This bracket hangs an anti-drop lock and a shock absorber on a picker's carriage. Datum: the carriage's flat side face, with x rearward from the arm's rail seat and z up from the guide rods' axis.

The face runs from z = -27 down to z = -77 and back to x = 47; above it the casting stands proud. It has two M5 threads at (3, -63) and (24, -63). The lock cylinder is 32 mm square, with M4 screws on a 22 mm square and an 8 mm pin that passes inward at (28, -125). When it holds the arm, the pin carries up to 245 N downward, about 17 mm inside the cylinder's mounting face. An M14 absorber lies along x, 22 mm out from the face at z = -40, is held by a nut on each side and pushes with 250 N. A 2 mm brace lies on the outside under the same M5 screws and is also fixed with M4 screws at (-7, -106) and (-7, -118).

A rod boss above reaches down to z = -23. We need 800 a year.

Two loads at right angles, one below the carriage and one beside it, suit a flat plate with one bent ear. I cut it from 4 mm S235 by laser and fold it once, so it needs no tool of its own.

The plate carries the lock. The pin's 245 N at 17.5 mm makes 4.3 N m all the way up to the M5 screws. There the two 5.5 mm holes leave 51 of the plate's 62 mm, and this 51 × 4 mm section (136 mm³) sees 32 MPa without the brace. At 4 mm the plate also takes the M4 threads for lock and brace directly. The pin passes a 10 mm hole with 1 mm to spare all round.

The ear stands square to the plate and holds the absorber in a 14.5 mm hole. It is 22 mm high, so 250 N at 18 mm gives 4.5 N m on 59 mm³, or 77 MPa. Its top edge is at z = -29, 6 mm under the rod boss and 2 mm under the face's upper edge. The inside bend radius equals the thickness, and the plate is cut back beside the bend so that the fold doesn't tear.

CAD program (build123d, mm):

```python
"""Lock bracket. Origin on the carriage's side face, with y into the carriage. Its ear carries the shock absorber."""

from build123d import *

X, Y, Z = Vector(1, 0, 0), Vector(0, 1, 0), Vector(0, 0, 1)
CUT = Mode.SUBTRACT
LOW = (Align.CENTER, Align.CENTER, Align.MIN)
CLEAR = {3: 3.4, 4: 4.5, 5: 5.5, 6: 6.6, 8: 9, 10: 11}
REAR_DAMPER = (-86, -40)
CAR_BACK = 47
CAR_HALF = 64
CAR_PAD = 27
LOCK_STUD = (28, -42)
LOCK_PIN_Z = -125
LOCK_PIN_D = 8
LOCK_BODY = 32
LOCK_GRID = [(x, y) for x in (-11, 11) for y in (-11, 11)]
LOCK_SCREWS = [(LOCK_STUD[0] + x, LOCK_PIN_Z + z) for x, z in LOCK_GRID]
LOCK_PLATE_T = 4
LOCK_EAR_X = -12
LOCK_PLATE_SCREWS, BRACE_SCREWS = [(x, -63) for x in (3, 24)], [(-7, z) for z in (-106, -118)]
SMALL_DAMPER = (14, 76, 15, 12, 10, 19, 5)


def at(point, way, across=None):
    """A place whose z points along way."""
    way = Vector(way)
    return Plane(point, x_dir=across or (Y if abs(way.X) > 0.9 else X), z_dir=way).location


def boss(points, way, d, length, mode=Mode.ADD):
    with Locations(*[at(p, way) for p in points]):
        Cylinder(d / 2, length, align=LOW, mode=mode)


def hole(points, way, d, depth, lead=0):
    boss(points, way, d, depth, CUT)
    if lead:
        with Locations(*[at(p, way) for p in points]):
            Cone(d / 2 + lead, d / 2, lead, align=LOW, mode=CUT)


def outline(plane, points, radius=0):
    """A polygon with rounded corners; a third number of a point is its own radius."""
    with BuildSketch(plane) as sketch:
        with BuildLine():
            Polyline(*[p[:2] for p in points], close=True)
        make_face()
        for p in points:
            if r := p[2] if len(p) > 2 else radius:
                fillet(sketch.vertices().sort_by_distance((*p[:2], 0))[0], r)
    return sketch.sketch


def folded(plane, path, t, start, end, radius=None):
    """A bent strip: path is its middle line in the plane, and it runs from start to end along the plane's normal."""
    r, sides = radius or t, {1: [], -1: []}
    ways = [(Vector(b) - Vector(a)).normalized() for a, b in zip(path, path[1:])]
    for p, u, v in zip(path, [ways[0], *ways], [*ways, ways[-1]]):
        left, turn = Z.cross(u + v) / (1 + u.dot(v)), u.cross(v).Z
        for side, points in sides.items():
            q = Vector(p) + left * (side * t / 2)
            points.append((q.X, q.Y, 0 if abs(turn) < 1e-6 else r if turn * side > 0 else r + t))
    extrude(outline(plane.offset(start), sides[1] + sides[-1][::-1]), end - start, dir=plane.z_dir)


XZ = Plane((0, 0, 0), x_dir=X, z_dir=-Y)  # sketch in x and z, extruded toward -y

t, ear, (y, z) = LOCK_PLATE_T, LOCK_EAR_X, REAR_DAMPER
y, top, low = y + CAR_HALF, -CAR_PAD - 4, LOCK_PIN_Z - LOCK_BODY / 2 - 2
with BuildPart() as part:
    folded(Plane.XY, [(ear + 20, -t / 2), (ear + t / 2, -t / 2), (ear + t / 2, y - 14)], t, 2 * z - top - 2, top + 2)
    extrude(outline(XZ, [(ear + 2 * t, top, 0), (CAR_BACK, top, 4), (CAR_BACK, low, 4), (LOCK_STUD[0] - 19, low, 4), (ear - 3, low + 17, 6), (ear - 3, 2 * z - top - 7, 3),
                         (ear + 2 * t + 2, 2 * z - top - 7, 0), (ear + 2 * t + 2, 2 * z - top - 2, 0), (ear + 2 * t, 2 * z - top - 2, 0)]), t, dir=-Y)
    hole([(ear, y, z)], X, SMALL_DAMPER[0] + 0.5, t)
    hole([(x, 0, w) for x, w in LOCK_PLATE_SCREWS], -Y, CLEAR[5], t)
    hole([(x, 0, w) for x, w in LOCK_SCREWS + BRACE_SCREWS], -Y, 4, t)
    hole([(LOCK_STUD[0], 0, LOCK_PIN_Z)], -Y, LOCK_PIN_D + 2, t)

result = part.part
```
